Each folding arm of a spraying drone has two thin aluminium sockets glued over 40 mm arm members, and this piece squeezes a socket's mouth shut and keeps the arm from turning in it. The socket is 44 mm outside with a 2 mm wall, and has two level slits, 3.4 mm wide and 14 long from its mouth; 8 mm from the mouth a 3.1 mm hole runs down through its top and through the member, where an M3 × 8 screw must reach a radius of 18 mm and no further, because cables pass inside. On the outboard socket, a hand sleeve of 44.1 mm bore slides up to 16 mm from the mouth and has to be stopped there; the pieces live outdoors in chemical drift, and 2,400 are used a year.

It has to clamp, key and stop a sleeve, so I make a split ring, milled from 6061 plate and slit last.

The ring is 16 mm long, which covers the 14 mm slits and puts its end face just where the sleeve must stop. Its wall is 2 mm; at 48 mm outside it stands well proud of the sleeve's 44.1 mm bore.

A pair of lugs on one side, 3.2 mm apart, is drawn together by two M3 screws 8 mm apart, so that the ring closes evenly along its length. Each lug is 4.4 mm thick, and the lower one is tapped for nearly nine turns.

On top, a boss 8 mm wide rises to a radius of 26 mm. An 8 mm screw seated on it ends at a radius of 18 mm, as asked, and has 4 mm of thread in the collar. Radii of 2.6 mm blend boss and lugs into the thin ring.

CAD program (FreeCAD, mm):

```python
"""Collar. Its origin lies on the socket's axis, 8 mm from the mouth; x runs along the arm, and z points up."""

import math
import FreeCAD as App
import Part
from FreeCAD import Vector

CLEAR = {2.5: 2.9, 3: 3.4, 4: 4.5, 5: 5.5, 6: 6.6}
BARREL_D = 44
COLLAR_D, COLLAR_L, COLLAR_LUG, COLLAR_LUG_Z, COLLAR_GAP, COLLAR_BOSS = 48, 16, 32, 6, 3.2, 26
COLLAR_SCREWS = [(-4, 28.5), (4, 28.5)]
ACROSS = App.Rotation(Vector(1, 1, 1), 120)  # u = y, v = z, along +x


def disc_across(d):
    disc = Part.makeCylinder(d / 2, COLLAR_L)
    disc.Placement = App.Placement(Vector(-COLLAR_L / 2, 0, 0), ACROSS)
    return disc


def holes(d, w0, w1, at=((0, 0),)):
    return [Part.makeCylinder(d / 2, w1 - w0, Vector(x, y, w0)) for x, y in at]


lug = Part.makeBox(COLLAR_L, COLLAR_LUG, 2 * COLLAR_LUG_Z, Vector(-COLLAR_L / 2, 0, -COLLAR_LUG_Z))
boss = Part.makeBox(COLLAR_L, 8, COLLAR_BOSS, Vector(-COLLAR_L / 2, -4, 0))
collar = disc_across(COLLAR_D).multiFuse([lug, boss]).removeSplitter()

corners = [
    e
    for e in collar.Edges
    if abs(e.BoundBox.XLength - COLLAR_L) < 0.01
    and abs(math.hypot(e.CenterOfMass.y, e.CenterOfMass.z) - COLLAR_D / 2) < 0.01
    and abs(e.CenterOfMass.z) > 1
]
collar = collar.makeFillet(2.6, corners)

collar = collar.cut(disc_across(BARREL_D))
collar = collar.cut(Part.makeBox(COLLAR_L, COLLAR_LUG, COLLAR_GAP, Vector(-COLLAR_L / 2, 0, -COLLAR_GAP / 2)))

drills = holes(CLEAR[3], 0, COLLAR_LUG_Z, COLLAR_SCREWS)
drills += holes(3, -COLLAR_LUG_Z, 0, COLLAR_SCREWS)
drills += holes(3, 0, COLLAR_BOSS)
for drill in drills:
    collar = collar.cut(drill)

result = collar.removeSplitter()
Part.show(result)
```
